This is the upper half of a suction head. It gathers air from 54 small valves and hangs from a stem. Heights are from its lower rim.

- Valve plate, below: 41.5 x 29.5, with a land of 39.4 x 27.4 x 2.8 (corners R2) rising into this part.
- On the land: two foam gaskets to be squeezed to 0.55 each, round a 0.3 sheet. Valves at 4.4 x 3.7 pitch, nine by six.
- Two 2 mm dowels at (6.6, 11.5) and (-6.6, -11.5), up to 5.8.
- Four M2 x 10 screws at (±15.5, ±11.5), threaded into the land with 3 mm engaged.
- Above, at the centre: G1/8 stud 6.8 long, O-ring 10 x 1, and a foot 24 across.
- Loads: 200 N along the axis, 150 N across.
- Flow: 60 L/min.
- Room: 50 x 35.
- Required: 1,500 a year.

The gaskets need an exact squeeze, so the rim must be the stop. The pocket is 4.2 deep: 2.8 for the land, 0.3 for the sheet and 1.1 for the squeezed foam. It is 39.6 x 27.6, with 0.1 of play a side. The outside is 42 x 30, which leaves a 1.2 rim; 0.75 of it bears on the plate.

Above the pocket lies a chamber 2 deep, with a trunk 4 wide and a branch of 1.6 over each column of valves. The 2.8 mm ribs between the branches press the foam down. The stud's 6.8 brings the height to 13.

Counterbores 3.2 deep sink the screw heads and give 3 mm of engagement. The dowel holes are blind and shut the pins in.

Milling from 6061-T6 suits this. A casting would still need the pocket, chamber and port machined. The underside is cut first, then the top with its R4 and chamfered edges. It is tumbled and black anodised.

CAD program (build123d, mm):

```python
"""Manifold."""

from build123d import *

FINE_BREAK = 0.2
PIPE_D = 9.728
RING_GLAND = 0.8
FACE_GROOVE = 1.25  # radial room of an O-ring that seals on a face
SHEET = 0.3  # seat sheet
CUP_COLUMNS = 9
CUP_ROWS = 6  # rows in all
LAND_L, LAND_W, LAND_H, LAND_R = 39.4, 27.4, 2.8, 2  # pilot that enters the manifold
LAND_PLAY = 0.1  # a side
VALVE_PITCH_X, VALVE_PITCH_Y = 4.4, 3.7  # close enough to clear the screws
GASKET_GAP = 0.55
DOWEL_CLEAR = 2.1
SCREW_X, SCREW_Y = 15.5, 11.5
SCREW_CLEAR = 2.2
HEAD_L, HEAD_W, HEAD_H = 42, 30, 13
HEAD_R, HEAD_CHAMFER = 4, 1.2
COUNTERBORE_D = 4
COUNTERBORE_DEPTH = 3.2
STACK_DEPTH = LAND_H + SHEET + 2 * GASKET_GAP  # the rim bears on the plate, which sets the squeeze
CHAMBER_DEPTH, TRUNK_W, BRANCH_W = 2, 4, 1.6  # a trunk, and a branch over each column of valves
DOWEL_ROOM = 2.1
FLANGE_RING = 10
SCREWS = [(i * SCREW_X, j * SCREW_Y) for i, j in ((-1, -1), (1, -1), (1, 1), (-1, 1))]
DOWELS = [(i * 1.5 * VALVE_PITCH_X, i * SCREW_Y) for i in (-1, 1)]
TRUNK_L = (CUP_COLUMNS - 1) * VALVE_PITCH_X + BRANCH_W
BRANCH_L = (CUP_ROWS - 1) * VALVE_PITCH_Y + BRANCH_W
UP = (Align.CENTER, Align.CENTER, Align.MIN)

with BuildPart() as manifold:
    Box(HEAD_L, HEAD_W, HEAD_H, align=UP)
    chamfer(manifold.edges().filter_by(Axis.X).group_by(Axis.Z)[-1], HEAD_CHAMFER)
    with BuildSketch(Plane.XZ) as shoulders:
        Rectangle(HEAD_L, HEAD_H, align=(Align.CENTER, Align.MIN))
        fillet(shoulders.vertices().group_by(Axis.Y)[-1], HEAD_R)
    extrude(amount=HEAD_W, both=True, mode=Mode.INTERSECT)
    with BuildSketch():
        RectangleRounded(LAND_L + 2 * LAND_PLAY, LAND_W + 2 * LAND_PLAY, LAND_R)
    extrude(amount=STACK_DEPTH, mode=Mode.SUBTRACT)
    chamfer(manifold.faces().sort_by(Axis.Z)[0].edges(), FINE_BREAK)
    with BuildSketch(Plane.XY.offset(STACK_DEPTH)):
        SlotOverall(TRUNK_L, TRUNK_W)
        with GridLocations(VALVE_PITCH_X, 0, CUP_COLUMNS, 1):
            SlotOverall(BRANCH_L, BRANCH_W, rotation=90)
    extrude(amount=CHAMBER_DEPTH, mode=Mode.SUBTRACT)
    with Locations(*DOWELS):
        Cylinder(DOWEL_CLEAR / 2, STACK_DEPTH + DOWEL_ROOM, align=UP, mode=Mode.SUBTRACT)
    with Locations((0, 0, HEAD_H)):
        CounterBoreHole(PIPE_D / 2, FLANGE_RING / 2 + FACE_GROOVE, RING_GLAND)  # G1/8
        with Locations(*SCREWS):
            CounterBoreHole(SCREW_CLEAR / 2, COUNTERBORE_D / 2, COUNTERBORE_DEPTH)

result = manifold.part
```
